A robot's forearm is located sideways by a ball bearing at the elbow, whose outer ring has to be held in the forearm against up to 540 N; 600 retainers a year. Measured from the floor of a 76 mm wide recess, the ring (52 mm outside, 48.2 mm inside) stands 0.4 mm proud, four M3 threads lie on a 60.5 mm circle, and the arm's fixed fork passes 3.4 mm above the floor, while a 44 mm pivot that doesn't turn with the forearm comes through the middle.

With 3.4 mm between floor and fork, only a thin flat ring fits. I cut it by laser from 2.28 mm 5052 sheet. Lying on the bearing it tops out at 2.68 mm, so 0.72 mm stays free below the fork, and the four M3 must be countersunk to keep it so.

The bore is 48.5 mm. That covers 1.75 mm of the outer ring all round, stays off the inner one, and clears the pivot by more than 2 mm. The outside is 69 mm, which gives the screw heads metal on both sides and drops easily into the recess.

The ring stands on the bearing and not on the floor, so the 0.4 mm gap lets the screws clamp the bearing even if it is a little narrow. At 540 N each screw takes about 135 N. Aluminium is plenty for that.

The part in CadQuery (millimetres):

```python
"""Elbow retainer. z = 0 is its underside, which lies on the bearing 0.4 mm above the recess's floor; z points to the fork."""

import cadquery as cq

SHEET_13 = 2.28
RETAINER_SCREWS = (60.5 / 2, 45, 360, 4)  # radius, first angle, sweep, count

ring = (
    cq.Workplane("XY")
    .circle(69 / 2)
    .circle(48.5 / 2)
    .extrude(SHEET_13)
    .faces(">Z")
    .workplane(origin=(0, 0, SHEET_13))
    .polarArray(*RETAINER_SCREWS)
    .cskHole(3.4, 6.7, 90)
)

result = ring
```
